On a drone's landing frame, the two front legs must be tied together so that they don't spread when it lands hard. The legs are 6061 tubes of 16 x 1.5 mm which lean toward each other by 11.5° going up; at the tie's height, 52 mm above the ground, their axes lie 189.7 mm either side of the craft's middle, and a 3 g landing pulls the tie with up to 100 N. It works in mud, stubble and spray, and 300 are made a year.

A pull of 100 N is little: in a 14 x 1.5 mm tube with 59 mm² of section it makes under 2 MPa. What matters is a sound joint to the legs and enough stiffness to survive knocks from stubble.

I use 6061 tube, the legs' own alloy, so it can be TIG welded to them. Its wall of 1.5 mm matches theirs, so both sides of the seam heat alike. The diameter is 2 mm less than the leg's, so the end lies wholly on the leg and the weld can run all round it.

The tube is sawn, and each end is coped to a 16 mm cylinder tilted by 11.5°. That leaves it about 372 mm long over the tips. Once both ends are welded the tube would be sealed, and hot air would blow through the last of the seam. A 3 mm hole in the middle of the lower wall lets it out.

CAD program (build123d, mm):

```python
"""Front rail. The origin is the middle of its axis, 52 mm above the ground; x runs from leg to leg and z points up."""

import math
from build123d import *

TUBE_D, TUBE_WALL, RAIL_D = 16, 1.5, 14
LEG_LEAN = 11.5
SKID_X = 195
FRONT_RAIL_Z = 52
PAD_D = 52
SKID_Z = PAD_D / 2
VENT_D = 3  # lets the air out while the rail is welded
BELOW = (Align.CENTER, Align.CENTER, Align.MAX)


def sin(degrees):
    return math.sin(math.radians(degrees))


def cos(degrees):
    return math.cos(math.radians(degrees))


def facing(origin, normal):
    """A place whose z points out of a face."""
    return Location(Plane(origin, z_dir=normal))


def blind(d, depth):
    """A hole down from the current places."""
    Cylinder(d / 2, depth, align=BELOW, mode=Mode.SUBTRACT)


def leg_x(z):
    """Where a leg's axis lies at a height."""
    return SKID_X - (z - SKID_Z) * sin(LEG_LEAN) / cos(LEG_LEAN)


z = FRONT_RAIL_Z
hole_d = VENT_D
both_walls = False

with BuildPart() as rail:
    with BuildSketch(Plane.YZ):
        Circle(RAIL_D / 2)
        Circle(RAIL_D / 2 - TUBE_WALL, mode=Mode.SUBTRACT)
    extrude(amount=leg_x(z) - 3, both=True)
    with Locations(*[facing((side * leg_x(z), 0, 0), (-side * sin(LEG_LEAN), 0, cos(LEG_LEAN))) for side in (-1, 1)]):
        Hole(TUBE_D / 2, 2 * RAIL_D)
    with Locations((0, 0, RAIL_D if both_walls else 0)):
        blind(hole_d, 2 * RAIL_D)

result = rail.part
```
